A driverless truck steers its drive wheel through a pinion on a geared motor. The motor stands on a 10 mm plate above the steel deck. Two of these parts carry the plate and fix the distance between the gears.

- Deck face is z = 0; the plate's underside is at z = 83.
- Deck and plate each have a milled socket, 20 mm in diameter and 5 mm deep, on the part's axis. Beyond the sockets, an M12 screw passes the plate and threads into the deck.
- The two axes are 90 mm apart; the pinion's axis lies 73 mm from each, and its teeth reach 30 mm out.
- Worst side load at the top of one part, with the steering stalled: about 5 kN.
- Gear backlash is only 0.2 mm, so position must repeat after service.
- Indoor use, some grease. 300 a year.

The part has to locate as well as carry, so each end gets a spigot of 19.96 mm for the 20 mm sockets. The spigots are 4 mm long in sockets 5 mm deep: the load passes through the shoulders and never through the spigot ends.

Everything is round about one axis, so I turn it from S235 bar, with a 13.5 mm bore for the M12 screw. Bore, spigots and shoulders then share that axis.

The body is 34 mm across and 83 mm between shoulders. As a plain cantilever it would see 5 kN x 83 mm = 415 N·m, and 415,000 / 3,760 mm³ = 110 MPa, well inside mild steel. The wide shoulders also give the screw a broad face to clamp. The spigots' outer edges are chamfered 0.6 mm so that they find the sockets. Zinc plating keeps rust out of the fits. Both ends are alike, so it cannot be fitted upside down.

CAD program (build123d, mm):

```python
"""Mount post."""

from build123d import *

ADD = Mode.ADD
CLEAR = {3: 3.4, 4: 4.5, 5: 5.5, 6: 6.6, 8: 9, 10: 11, 12: 13.5, 16: 17.5, 20: 22}
DECK_TOP = 260
SLEW_H = 35
SLEW_STEP = 10
SEAT_Z = DECK_TOP - 2
SPIGOT_D = 20
SPIGOT_L = 4
GEAR_Z = SEAT_Z + SLEW_H + SLEW_STEP
MOUNT_Z = GEAR_Z + 40


def outline(plane, points):
    """A polygon; a third number rounds that corner."""
    with BuildSketch(plane) as shape:
        Polygon(*[p[:2] for p in points], align=None)
        for p in points:
            if len(p) > 2:
                fillet(shape.vertices().sort_by_distance((p[0], p[1], 0))[0], p[2])
    return shape.sketch


def turned(points, place=Location(), mode=ADD):
    """Revolves a section of radius and height."""
    revolve(outline(Plane(place * Plane.XZ.location), points), Axis(place.position, Plane(place).z_dir), mode=mode)


bore, r, top = CLEAR[12] / 2, SPIGOT_D / 2 - 0.02, MOUNT_Z - DECK_TOP
with BuildPart() as part:
    turned([(bore, -SPIGOT_L), (r - 0.6, -SPIGOT_L), (r, 0.6 - SPIGOT_L), (r, 0), (17, 0), (17, top), (r, top), (r, top + SPIGOT_L - 0.6), (r - 0.6, top + SPIGOT_L), (bore, top + SPIGOT_L)])

result = part.part
```
